At the caster end of a transfer cart, each girder runs on past its caster pad as a shallow nose. The nose needs its underside closed.

From the cart's middle, the pad's edge is at 2,340 and the end channel's inner face at 2,607. Above the floor, the pad stands from 397 to 437 and the channel from 345 to 485. The nose has two walls 10 thick, 240 apart inside, which stand from 409 to 470 above the floor. A top plate of 260 x 15 lies on them.

A crane may land 4 t on the load beam centred at 2,550, all of it over one girder. That gives 39 kN × 0.21 m = 8.2 kN m at the pad's edge. All neighbours are weldable mild steel; the walls and the top plate yield at 235 MPa. Eighty are needed a year.

Walls and top plate alone have a section modulus of about 30 cm³ at the lower edge. The landing load would put 8.2 kN m / 30 cm³ = 270 MPa there, more than yield, so this plate has to work as a real flange.

I make it 15 thick, like the top plate, and set it flush with the walls' lower edges, as far from the top plate as the nose allows. The modulus grows to 199 cm³ and the stress falls to 41 MPa.

It is a plain rectangle of 240 x 267, laser cut from S235. It fills the space between the walls, and from pad to channel, so it can be welded on all four sides. It needs no holes or bends.

The part in CadQuery (millimetres):

```python
"""Nose flange. Closes the girder from the caster's pad to the end channel.

The origin is the middle of its underside, 2473.5 from the cart's middle and 409 above the floor; y runs along the girder.
"""

import cadquery as cq

LENGTH = 5250
SWIVEL_Y = -2100
CHANNEL_T = 8
BODY_END = LENGTH / 2 - 10  # the deck overhangs the ends
GIRDER_W = 260
WEB_T = 10
FLANGE_T = 15
GIRDER_CLEAR = GIRDER_W - 2 * WEB_T
WEB_END = BODY_END - CHANNEL_T
CASTER_PAD_L = 480
CASTER_PAD_END = CASTER_PAD_L / 2 - SWIVEL_Y  # from the cart's middle
w = GIRDER_CLEAR
l = WEB_END - CASTER_PAD_END
t = FLANGE_T

result = cq.Workplane("XY").box(w, l, t, centered=(True, True, False))
```
